Each end of a cleanroom machine has a door, 730 wide. This upright carries its hinges and holds up one end of the lintel.

Heights in mm are from the top of the sill, depths from the upright's front face.

- It stands on the sill, which is 50 deep, and reaches the lintel's underside at 1,822.
- Outer side: a corner cover's flange lies against it, with M5 screws 25 deep at 252, 1,012 and 1,572.
- Inner side, 50 from the outer one: three hinge leaves, each with two M5 screws 19 deep and 36 apart. The leaves' middles are at 142.5, 914.5 and 1,686.5.
- Door: up to 20 kg, with its middle 357 from the hinge pin. The outer hinges are 1,544 apart.
- Once the frame is joined, nothing can be reached inside the upright.
- Surfaces are wiped with isopropanol.
- 20 needed a year.

Nine screws enter this upright from two sides, and no nut can be held behind them. So it is a 50 × 50 box tube with a 5 wall, which gives each M5 screw a full diameter of thread, about six turns.

The door asks for much less. Its weight pulls on the top hinge with 200 N × 357 / 1,544 = 46 N.

The tube is 304, as it is wiped with isopropanol and stays unpainted. It is sawn to 1,822, drilled and tapped in a jig, and then welded to sill and lintel. The jig keeps the three hinges in line, which a frame marked out by hand might not.

Each hole goes through one wall only. The cover's three holes lie in the middle of the outer side; the six for the hinges lie 19 behind the front face, where the leaves wrap round the tube's edge.

The model, in FreeCAD:

```python
"""Hinge jamb."""

import FreeCAD as App
import Part
from FreeCAD import Vector

SKIRT = 85
DOOR_TOP = 2080
DOOR_H = DOOR_TOP - SKIRT
COVER_SCREW_Z = (420, 1180, 1740)
TUBE = 50
TUBE_CORNER = 1.5
TUBE_WALL = 5
BASE_TOP = 168
LINTEL_H = 90
LINTEL = DOOR_TOP - LINTEL_H
POST_H = LINTEL - BASE_TOP
HINGE_Z = [DOOR_H / 2 + k * 772 for k in (-1, 0, 1)]
HINGE_SCREW_IN = 19
HINGE_SCREW_PITCH = 36


def about(size, middle=0):
    return middle - size / 2, middle + size / 2


def pad(size, r):
    """Square with corner radius r, extruded over the height of the post."""
    box = Part.makeBox(size, size, POST_H, Vector(-size / 2, (TUBE - size) / 2, 0))
    return box.makeFillet(r, [e for e in box.Edges if e.Length > TUBE + 1])


def holes(side, d, places):
    """Holes along x from the middle of the tube out through one wall."""
    return [Part.makeCylinder(d / 2, TUBE, Vector(0, y, z), Vector(side, 0, 0)) for y, z in places]


post = pad(TUBE, TUBE_CORNER * TUBE_WALL).cut(pad(TUBE - 2 * TUBE_WALL, (TUBE_CORNER - 1) * TUBE_WALL))

cover = holes(-1, 5, [(TUBE / 2, z - BASE_TOP) for z in COVER_SCREW_Z])
hinges = holes(1, 5, [(HINGE_SCREW_IN, v) for z in HINGE_Z for v in about(HINGE_SCREW_PITCH, SKIRT + z - BASE_TOP)])
post = post.cut(cover + hinges)

result = post
Part.show(result)
```
